Each row of 13 rollers needs a cage that spaces them and stops them falling outward when the bearing is swung open. Rollers are barrels, 17 mm thick in the middle and 15.9 mm at the ends, 14.5 mm long and 25 g. From the bearing's centre, theirs lie 41.985 mm out, leaning 13.2 degrees from the mid-plane. The outer raceway is a 50.5 mm radius sphere, and its 93.7 mm mouth must let the cage through crosswise.

An 87.8 mm guide ring, reaching 2.5 mm from the mid-plane, centres the wide end; a 62.5 mm shoulder, 19.2 to 19.5 mm from it, centres the other. A twin cage starts just across the mid-plane and must turn freely. Ten rollers go in from inside. Those at positions 0, 6 and 7 are pressed in last, from outside. It turns at 600 rpm in oil, and 100,000 are needed yearly.

At 100,000 a year this is presswork: 1.52 mm 16MnCr5 sheet, blanked and drawn soft, with the windows cut afterwards. Tumbling, case-hardening, tempering and phosphating make it hard-wearing and springy.

The wall is a dome of 45.7 mm outside radius, beyond the rollers' centres, where they already narrow. A lug in the middle of each bar can therefore hold them in. The lugs are hollowed to the roller's radius with 0.2 mm of play, and close to about 16.1 mm at the outside.

The three loading windows have lugs 16.85 mm apart. Their rollers snap past by springing each bar 0.075 mm, at an estimated 900 N a lug, to be tested. This small catch needs gauging after hardening.

Window corners are R0.8 and lug roots R3, to ease the stress. The small end turns in as a flange with a 62.8 mm bore, 0.15 mm a side on the shoulder. The wide rim stops 0.1 mm short of the mid-plane, 0.2 mm from its twin. The windows leave each cage about 0.3 mm of end play either way, so the two rims can touch and rub: as drawn, the twin is not sure to turn freely. Each rim must stop 0.4 mm short of the mid-plane instead. The rims are then 0.8 mm apart, and 0.2 mm remains with both cages at the end of their play. The rim is still 2.2 mm wide beside the windows, and still runs on the guide ring.

CAD program (FreeCAD, mm):

```python
"""Cage."""

import math

import FreeCAD as App
import Part
from FreeCAD import Vector

SPHERE_R = 50.5
ROLLERS = 13
ROLLER_D = 17
ROLLER_L = 14.5
CONTACT = 13.2  # the angle by which each row leans
GAP = 0.015  # at each raceway: 0.06 of radial clearance, class C3, set by matching a grade of rollers
ROLLER_CENTRE = SPHERE_R - GAP - ROLLER_D / 2  # from the sphere's centre
PITCH_ANGLE = 360 / ROLLERS
CAGE_R, CAGE_W, SEAM = 45.7, 19.5, 0.2
SHEET, BEND_R = 1.52, 3  # 16 gauge
FLANGE_BORE = 62.8  # runs on the inner ring's shoulder
WINDOW_Z, WINDOW_L, WINDOW_CORNER = 10.1, ROLLER_L + 0.5, 0.8
WINDOW_W, WINDOW_END_W = ROLLER_D + 0.3, ROLLER_D - 0.5
LUG_GAP, LUG_ROOT, LUG_TIP, LUG_BLEND = ROLLER_D - 1.2, 5, 2.6, 3  # the lugs keep a swung-out roller from falling outward
POCKET_PLAY = 0.2  # between the lugs' faces, which are hollowed to the roller's radius
LAST = (0, ROLLERS // 2, ROLLERS // 2 + 1)
LOADING_GAP, LOADING_W = ROLLER_D - 0.15, ROLLER_D + 0.8

ORIGIN = Vector(0, 0, 0)
Y_AXIS = Vector(0, 1, 0)
Z_AXIS = Vector(0, 0, 1)


def dome(inset):
    """The solid under a cage's outer skin (inset 0) or under its inner skin (inset SHEET)."""
    r, h = CAGE_R - inset, CAGE_W - inset
    zone = Part.makeSphere(r, ORIGIN, Z_AXIS, 0, math.degrees(math.asin(h / r)), 360)
    rim = max(zone.Edges, key=lambda e: e.CenterOfMass.z)
    return zone.makeFillet(BEND_R + SHEET - inset, [rim])


def long_edges(prism, *heights):
    """The edges along a window's depth that lie at these heights above or below its middle."""
    return [
        e
        for e in prism.Edges
        if abs(e.CenterOfMass.x - CAGE_R / 2) < 0.01
        and any(abs(abs(e.CenterOfMass.z) - h) < 0.01 for h in heights)
    ]


def window(k):
    """A cage's window k, with a lug on each bar: x runs round the cage, y along its axis."""
    lug_gap, width = (LOADING_GAP, LOADING_W) if k in LAST else (LUG_GAP, WINDOW_W)
    quarter = [(lug_gap / 2, LUG_TIP / 2), (width / 2, LUG_ROOT / 2), (WINDOW_END_W / 2, WINDOW_L / 2)]
    side = [(x, -y) for x, y in reversed(quarter)] + quarter
    points = side + [(-x, -y) for x, y in side]
    outline = Part.makePolygon([Vector(0, x, y) for x, y in points + points[:1]])
    prism = Part.Face(outline).extrude(Vector(CAGE_R, 0, 0))
    prism = prism.makeFillet(LUG_BLEND, long_edges(prism, LUG_ROOT / 2))
    prism = prism.makeFillet(WINDOW_CORNER, long_edges(prism, LUG_TIP / 2, WINDOW_L / 2))
    return prism.translated(Vector(0, 0, WINDOW_Z))


outside, inside = dome(0), dome(SHEET)
cage = (
    outside.cut(inside)
    .cut(Part.makeCylinder(2 * CAGE_R, SEAM / 2))
    .cut(Part.makeCylinder(FLANGE_BORE / 2, 2 * CAGE_W))
)

r, y, z = ROLLER_D / 2, POCKET_PLAY / 2, -LUG_TIP
slot = Part.Wire([
    Part.Arc(Vector(r, y, z), Vector(0, y + r, z), Vector(-r, y, z)).toShape(),
    Part.LineSegment(Vector(-r, y, z), Vector(-r, -y, z)).toShape(),
    Part.Arc(Vector(-r, -y, z), Vector(0, -y - r, z), Vector(r, -y, z)).toShape(),
    Part.LineSegment(Vector(r, -y, z), Vector(r, y, z)).toShape(),
])
pocket = (
    Part.Face(slot)
    .extrude(Vector(0, 0, 2 * LUG_TIP))
    .translated(Vector(ROLLER_CENTRE, 0, 0))
    .rotated(ORIGIN, Y_AXIS, -CONTACT)
)

for k in range(ROLLERS):
    cage = cage.cut(window(k).rotated(ORIGIN, Z_AXIS, k * PITCH_ANGLE))
for k in range(ROLLERS):
    cage = cage.cut(pocket.rotated(ORIGIN, Z_AXIS, k * PITCH_ANGLE))

result = cage
Part.show(result)
```
